In a powered arm prosthesis this piece hangs the elbow's drive on the upper arm, while the forearm swings 135° round it. Measured from the plane where the reducer's 66 mm flange lands (eight M2.5 screws on a 61 mm circle), a crossed-roller bearing 56 mm across lies 11 to 16 mm deep, clamped between the reducer's 56 mm spigot and a 0.2 mm shim, and a 53 mm lip seal 18 to 21 mm deep; the upper arm's blade lies on the same plane, with two M5 screws in 6.5 mm dowel sleeves, 13 mm behind the elbow axis and 51.5 and 70 mm above it. The forearm's stop lug, 3 mm wide and 8° long between the centres of its round ends, runs at 32.4 mm radius and reaches up to 9.3 mm from the plane. The elbow plate that carries it faces the housing's mouth 22 mm deep, and steps past the nose with a flat face 30.8 mm from the elbow axis and a root radius of 2.5 mm. The shells leave a slot 70.6 mm across and 12.8 mm wide, a 61 mm bore below it, and a 16.2 mm wide way upward; four wires must pass too. Peak torque is 60 N m about the elbow axis and 60 N m about the upper arm; 10 a year.

Bearing seat and upward arm must stay true to each other under 60 N m, so I mill both from one piece of 7075-T6.

- The body is a 70 mm band, 12 mm wide, with a 60 mm nose round bearing and seal.
- The arm is solid, 15 × 12 mm. Bending gives 6 × 60,000 / (12 × 15²) = 133 MPa, and twist about 126 MPa in shear. Its roots have radii of 6 and 4 mm; the wire groove cuts into the 6 mm one over up to 4.6 of its 12 mm.
- The wires get a round-bottomed groove 5 mm wide and 4.6 mm deep behind the arm. A hole through the arm would take its section.
- Seats for the dowel sleeves are 3.5 mm deep, so the sleeves carry the elbow's couple, 60,000 / 18.5 = 3,240 N each. The twist about the upper arm falls to the M5 screws: it prises the arm off the blade and pulls each with at least 60,000 / (2 × 7.5) = 4,000 N. They must be class 8.8 or better and tightened to 6 N m, which clamps with about 6,000 N each. That holds the peak, though one edge of the joint begins to lift at about 12,000 × 15 / 6 = 30 N m.
- The stop is an arc groove in the band, 3.6 mm wide and 3 mm deep. Its ends meet the lug 1° beyond the range.
- The nose steps down to 58 mm at its mouth, which clears the root radius of the elbow plate.

The part in CadQuery (millimetres):

```python
"""Elbow housing. The bright band of the elbow, with the arm that reaches into the upper shell along +y.

The elbow axis is z, and +x points to the back. The reducer's flange lands at z = 25; depths count down from there.
"""

import math
import cadquery as cq

ELBOW_TRAVEL = 135
OVERRUN = 1  # the hard stops lie so many degrees beyond the controller's ranges
BEARING_FIT = 0.01
SLEEVE_SEAT = 3.5
HUB_Z = 3
ROLLER_D = 56
ROLLER_Z = 9
ROLLER_SEAT = ROLLER_D - BEARING_FIT
SHIM_T, SHIM_NIP = 0.2, 0.02  # each clamped ring lies on a shim, picked in steps of 0.01 so that the ring stands this much proud
SHIM_ROOM = SHIM_T - SHIM_NIP
SEAL_D, SEAL_W, SEAL_Z, SEAL_LEDGE = 53, 3, 4, 51
HOUSING_NOSE, HOUSING_END = 60, 25
ELBOW_MOUTH = HUB_Z + 0.5
FLANGE_CIRCLE = 61
ELBOW_LUG_W, ELBOW_LUG_R, ELBOW_LUG_HALF, ELBOW_GROOVE = 3, 32.4, 4, 3  # stop lug: width, radius, half angle, depth of its groove
STOP_PLAY = 0.6  # a groove is so much wider than its pin or lug
ARM_T = 12
ARM_NECK, ARM_ROOTS, ARM_END = (-20.5, -5.5), (6, 4), 75  # back and front of the solid arm, and their radii into the band
GROOVE_W, GROOVE_DEPTH, GROOVE_SPAN = 5, 4.6, (8, 36)  # the wires pass under the rim of the forearm's shell in a round groove behind the arm
GROOVE_X = GROOVE_W / 2 - ARM_NECK[0] + 0.1
ARM_BOLTS, ARM_SLEEVE_D = [(sum(ARM_NECK) / 2, z) for z in (51.5, 70)], 6.5  # each in a dowel sleeve
PLATE_Y = -42.5
PLATE_T = 8.5
OUTPUT_Y = PLATE_Y + PLATE_T
DRIVE_Y = OUTPUT_Y - HUB_Z
BAND_D = 70
BAND_Y = (-24, -12)
THREAD, PITCH = 2.5, 0.45


def polar(r, angle):
    """The point at r, turned by angle from the first axis toward the second."""
    return r * math.cos(math.radians(angle)), r * math.sin(math.radians(angle))


def arc_slot(plane, r, width, first, last):
    """A closed outline with round ends along an arc; the angles count from the first axis toward the second."""
    inner, outer, middle = r - width / 2, r + width / 2, (first + last) / 2
    return (
        plane.moveTo(*polar(outer, first))
        .threePointArc(polar(outer, middle), polar(outer, last))
        .tangentArcPoint(polar(inner, last), relative=False)
        .threePointArc(polar(inner, middle), polar(inner, first))
        .tangentArcPoint(polar(outer, first), relative=False)
        .close()
    )


band = BAND_Y[0] - DRIVE_Y

# Band and arm
arm = (
    cq.Workplane("XY", origin=(-ARM_NECK[1], 20, HOUSING_END - ARM_T))
    .box(ARM_NECK[1] - ARM_NECK[0], ARM_END - 20, ARM_T, centered=False)
    .edges("|Z and >Y")
    .fillet(2)
)
part = cq.Workplane("XY", origin=(0, 0, band)).circle(BAND_D / 2).extrude(HOUSING_END - band).union(arm)
for x, radius in zip(ARM_NECK, ARM_ROOTS):
    root = (-x, math.sqrt((BAND_D / 2) ** 2 - x**2), (band + HOUSING_END) / 2)
    part = part.edges("|Z").edges(cq.selectors.NearestToPointSelector(root)).fillet(radius)

# Nose
nose = cq.Workplane("XY", origin=(0, 0, ELBOW_MOUTH + 1.5)).circle(HOUSING_NOSE / 2).extrude(band - ELBOW_MOUTH - 1.5)
step = cq.Workplane("XY", origin=(0, 0, ELBOW_MOUTH)).circle(HOUSING_NOSE / 2 - 1).extrude(band - ELBOW_MOUTH)  # clears the root of the plate's step
part = part.union(nose).union(step)

# Seats of the roller bearing and the seal: (diameter, z)
housing_bore = [
    (0, 0),
    (0, HOUSING_END),
    (ROLLER_SEAT + 1, HOUSING_END),
    (ROLLER_SEAT, HOUSING_END - 0.5),
    (ROLLER_SEAT, ROLLER_Z - SHIM_ROOM),
    (SEAL_LEDGE, ROLLER_Z - SHIM_ROOM),
    (SEAL_LEDGE, SEAL_Z + SEAL_W),
    (SEAL_D, SEAL_Z + SEAL_W),
    (SEAL_D, ELBOW_MOUTH + 0.5),
    (SEAL_D + 1, ELBOW_MOUTH),
    (SEAL_D + 1, 0),
]
part = part.cut(
    cq.Workplane("XZ").polyline([(d / 2, z) for d, z in housing_bore]).close().revolve(360, (0, 0), (0, 1))
)

# Blind threads for the flange, drilled two pitches deeper, and the arm's bolts
part = (
    part.copyWorkplane(cq.Workplane("XY", origin=(0, 0, HOUSING_END)))
    .polarArray(FLANGE_CIRCLE / 2, 22.5, 360, 8)
    .hole(THREAD, 7)
    .polarArray(FLANGE_CIRCLE / 2, 22.5, 360, 8)
    .hole(THREAD - PITCH, 7 + 2 * PITCH)
    .pushPoints([(-x, z) for x, z in ARM_BOLTS])
    .cboreHole(5, ARM_SLEEVE_D, SLEEVE_SEAT)
)

# The groove whose ends stop the lug OVERRUN beyond the elbow's travel
more = OVERRUN - math.degrees(STOP_PLAY / 2 / ELBOW_LUG_R)
first, last = 270 - ELBOW_TRAVEL - ELBOW_LUG_HALF - more, 270 + ELBOW_LUG_HALF + more
stop_groove = arc_slot(
    cq.Workplane("XY", origin=(0, 0, band)), ELBOW_LUG_R, ELBOW_LUG_W + STOP_PLAY, first, last
).extrude(ELBOW_GROOVE)
part = part.cut(stop_groove)

# Groove for the wires
groove = (
    cq.Workplane("XZ", origin=(GROOVE_X, GROOVE_SPAN[0], HOUSING_END))
    .slot2D(2 * GROOVE_DEPTH, GROOVE_W, 90)
    .extrude(GROOVE_SPAN[0] - GROOVE_SPAN[1])
)
result = part.cut(groove)
```
